- Shows the ratings of a motor on its round barrel, for the life of the motor.
- Datum: the barrel's front joint and the centre line of one side.
- Surface: painted aluminium, 44.8 mm radius, free from 0 to 30 mm along the axis.
- Ribs run along both sides, with flanks 20 mm off the centre line and tops 45 mm from the axis. The label must not stand above them.
- Oil splash, wiping, and a hot barrel.
- 12,000 a year.

A printed film that bends round the barrel is enough here, so the label is adhesive polyester cut on a steel-rule die. At 0.15 mm thick its outside lies at a radius of 44.95 mm, just below the rib tops, which shield it when the motor is laid down.

It is 28 mm long, which leaves 1 mm to each joint when centred. Round the barrel it covers 40°, an arc of 31.3 mm. Its edges then lie 15.3 mm off the centre line, 4.7 mm short of the rib flanks. This keeps the film off the fillets at the ribs' feet, where it would lift.

CAD program (build123d, mm):

```python
"""Rating label, bent as it sits on the barrel.

z runs back along the barrel's axis from the label's front edge, 1 mm behind the front joint.
The side's centre line lies 20 degrees from +x toward +y.
"""

from build123d import *

barrel_r = 44.8
film_t = 0.15
plate_length = 28
plate_angle = 40


def section(points, radius=0, rounded=()):
    """Half a section through the axis, to be revolved; the corners named by their numbers are rounded."""
    with BuildSketch(Plane.XZ) as outline:
        Polygon(*points, align=None)
        if rounded:
            fillet([outline.vertices().sort_by_distance(points[k])[0] for k in rounded], radius)
    return outline.sketch


with BuildPart() as label:
    revolve(section([(barrel_r, 0), (barrel_r + film_t, 0), (barrel_r + film_t, plate_length), (barrel_r, plate_length)]), Axis.Z, plate_angle)

result = label.part
```
